The foot of a hinged stair rolls over the floor on two nylon rollers while the platform above it rises or sinks at 2 mm/s. Design the axle that holds one roller to its stringer; 80 a year.

Measure from the stringer's flat inner face. The stringer is a channel with a 6 mm web and a 20.5 mm hole; behind the web there is 50 mm of depth inside the channel. The roller runs on the other side, toward the stair's middle. It is 160 mm in diameter and 40 mm wide, with a plain 25 mm bore. It must turn freely and must not come off.

The worst load on one roller is 2.2 kN: a quarter of the 310 kg stair, and a person with tools, 150 kg together, at one side of the lowest step. The hall is dusty, and nobody will oil the roller.

The axle must clamp hard to the web and still leave the roller free. A shoulder does both: it bears on the web and sets a 41 mm space for the 40 mm roller, however tight the nut is.

The journal is 24.7 mm, 0.3 mm less than the bore. The pressure is only 2200 / (24.7 × 40) = 2.2 N/mm² and the motion is slow, so nylon runs dry on steel without a bearing.

An M20 thread fits the web's hole. It is 32 mm long: 6 mm for the web, 24 mm for a lock nut and 2 mm over. The load acts 20.5 mm from the web, which gives 45 N m, or about 95 N/mm² in the 16.9 mm thread core before the nut's preload. C45 carries that.

A 38 mm head keeps the roller on, and two flats 32 mm apart take a spanner. The pin is turned from bar in one piece and zinc plated against rust.

CAD program (CadQuery, mm):

```python
"""Stair axle."""

import cadquery as cq

BOTH = (-1, 1)
STAIR_ROLLER = (160, 40)
STAIR_PIN = 25
STAIR_PIN_HEAD, STAIR_PIN_THREAD, STAIR_GRIPS = (38, 8, 32), (20, 32), (21, STAIR_ROLLER[1] + 1)  # head: across, high, flats; grips of hinge pin and axle


def stair_pin_outline(grip):
    """From the threaded tip to the head; the shoulder bears on the stringer at y = 0."""
    (d, long), (head, high, _), r = STAIR_PIN_THREAD, STAIR_PIN_HEAD, STAIR_PIN / 2 - 0.15
    return [(d / 2 - 2, long), (d / 2, long - 2), (d / 2, 0), (r, 0), (r, -grip), (head / 2, -grip), (head / 2, -grip - high)]


grip = STAIR_GRIPS[1]

head, high, flats = STAIR_PIN_HEAD
part = (
    cq.Workplane("XY")
    .polyline([(0, STAIR_PIN_THREAD[1]), *stair_pin_outline(grip), (0, -grip - high)])
    .close()
    .revolve(360, (0, 0, 0), (0, 1, 0))
)
for s in BOTH:
    part = part.cut(
        cq.Workplane("XY")
        .box(head, high, head)
        .translate((s * (flats + head) / 2, -grip - high / 2, 0))
    )

result = part
```
